Three earth connection points are needed on each generator set, 1,200 a year in all. Each takes the ring lug of a 70 mm² earth cable.

- Two sit on the outside of the alternator's steel drum, 640 mm in diameter with an 8 mm wall. The winding is behind it, so the wall must not be pierced.
- The third sits on a flat steel face. One piece should serve all three places.
- The lug, 2 mm thick, is held by an M10 × 20 flange bolt of class 8.8.

The point must pass fault current without heating and stay tight under engine vibration. There is free space of 40 mm all round and 50 mm outward. The steel around it will be painted.

Since the drum may not be drilled, the thread has to stand outside it. A small round boss, welded on, does that on the drum and on the flat face alike. Its base can stay flat: across 25 mm the drum falls away by only 12.5² / 640 = 0.24 mm, which the weld fills.

S235 bar welds to the drum without trouble and is turned, drilled and tapped in one clamping.

Height follows from the bolt. Of its 20 mm, 2 go through the lug and 18 into the boss. At 20 high, the tip stops 2 mm short of the wall, and M10 gets 1.8 diameters of thread.

A diameter of 25 leaves 7.5 mm of steel round the thread and a broad contact face. The rim has a 0.5 mm chamfer. Face and thread are masked when the frame is painted, so the lug meets bare metal.

The part in CadQuery (millimetres):

```python
"""Earth boss."""

import cadquery as cq

EARTH_BOSS_H = 20
EARTH_BOSS_D = 25


def weld_boss(d, high, screw):
    """A round weld boss, chamfered at its free end, with a hole through it."""
    return (
        cq.Workplane("XY")
        .circle(d / 2)
        .circle(screw / 2)
        .extrude(high)
        .faces(">Z")
        .edges(cq.selectors.RadiusNthSelector(-1))
        .chamfer(0.5)
    )


result = weld_boss(EARTH_BOSS_D, EARTH_BOSS_H, 10)
```
